A spring-loaded 8 mm steel pin locks a tool onto its dock; this part holds the pin back until a finger lets it go. It moves up and down in a plastic block, in a pocket 3.5 x 12.6 mm at the block's top, 38 mm above the dock, with its floor at 13 mm. The pin crosses the pocket's middle with its axis at 30 mm. When the pin is pulled back, a groove 3.9 mm wide and 6.4 mm in diameter comes into the pocket, and the catch must rise into it by itself and hold 9 N. A coil spring 2.8 mm across, 11 mm long when fitted, stands on the pocket's floor. Grit and water are usual, and 8,000 are needed a year.

A blade with a hole round the pin does both jobs: it locks, and the pin keeps it from falling out. The 8.5 mm hole is centred at 30.25 mm, so its lower edge rests against the pin's underside. When the groove arrives, the spring lifts that edge 0.8 mm into it. Above the pin there is 0.5 mm left, so a press frees the blade fully.

The blade is 3 mm thick, to enter the 3.9 mm groove, and about 12 mm wide, which leaves nearly 2 mm beside the hole. A 3 mm notch in its foot seats the spring. The button on top is 17 x 12 mm, big enough for a gloved finger, with rounded edges.

Acetal slides on steel and nylon without grease. It is moulded with the parting under the button and a slide for the hole.

The model, in FreeCAD:

```python
"""Catch. A button on a blade; the spring lifts the blade into the pin's groove."""

import math

import FreeCAD as App
import Part
from FreeCAD import Vector

BLOCK_H = 38
PIN_D = 8
PIN_Z = 30
CATCH_T = 3
CATCH_W = 12
CATCH_Z = 21


def panel(w, l, z0, z1, draft=0.0):
    """A prism with the panel's size at z0, that narrows toward z1."""
    h = abs(z1 - z0)
    inset = h * math.tan(math.radians(draft))
    x, y = w / 2, l / 2
    # a wedge narrows along its y axis, which is then turned to z
    body = Part.makeWedge(-x, 0, -y, -y + inset, -x + inset,
                          x, h, y, y - inset, x - inset)
    body.rotate(Vector(0, 0, 0), Vector(1, 0, 0), 90 if z1 > z0 else -90)
    body.translate(Vector(0, 0, z0))
    return body


def stadium(straight, r, z0, z1, draft=0.0):
    """A prism along y with the stadium's size at z0, that narrows up to z1."""
    h = z1 - z0
    r1 = r - h * math.tan(math.radians(draft))
    y = straight / 2
    middle = Part.Face(Part.makePolygon([
        Vector(-r, -y, z0),
        Vector(r, -y, z0),
        Vector(r1, -y, z1),
        Vector(-r1, -y, z1),
        Vector(-r, -y, z0),
    ])).extrude(Vector(0, straight, 0))
    end = Part.makeCone(r, r1, h, Vector(0, y, z0), Vector(0, 0, 1), 180)
    other_end = end.rotated(Vector(0, 0, 0), Vector(0, 0, 1), 180)
    return middle.multiFuse([end, other_end]).removeSplitter()


CATCH_HOLE_D = PIN_D + 0.5
CATCH_HOLE_Z = PIN_Z + 0.25
CATCH_CAP_Z = BLOCK_H + 0.5

catch = stadium(5, 6, CATCH_CAP_Z, CATCH_CAP_Z + 3, 5)
top_edges = [e for e in catch.Edges if e.BoundBox.ZMin > CATCH_CAP_Z + 2.9]
catch = catch.makeFillet(1.5, top_edges)
catch = catch.fuse(panel(CATCH_T + 0.1, CATCH_W + 0.2, CATCH_CAP_Z, CATCH_Z, 0.5))
catch = catch.removeSplitter()

# the spring's seat
catch = catch.cut(Part.makeBox(2 * CATCH_T, 3, 3, Vector(-CATCH_T, -1.5, CATCH_Z)))
catch = catch.cut(Part.makeCylinder(CATCH_HOLE_D / 2, 2 * CATCH_T,
                                    Vector(-CATCH_T, 0, CATCH_HOLE_Z), Vector(1, 0, 0)))

result = catch
Part.show(result)
```
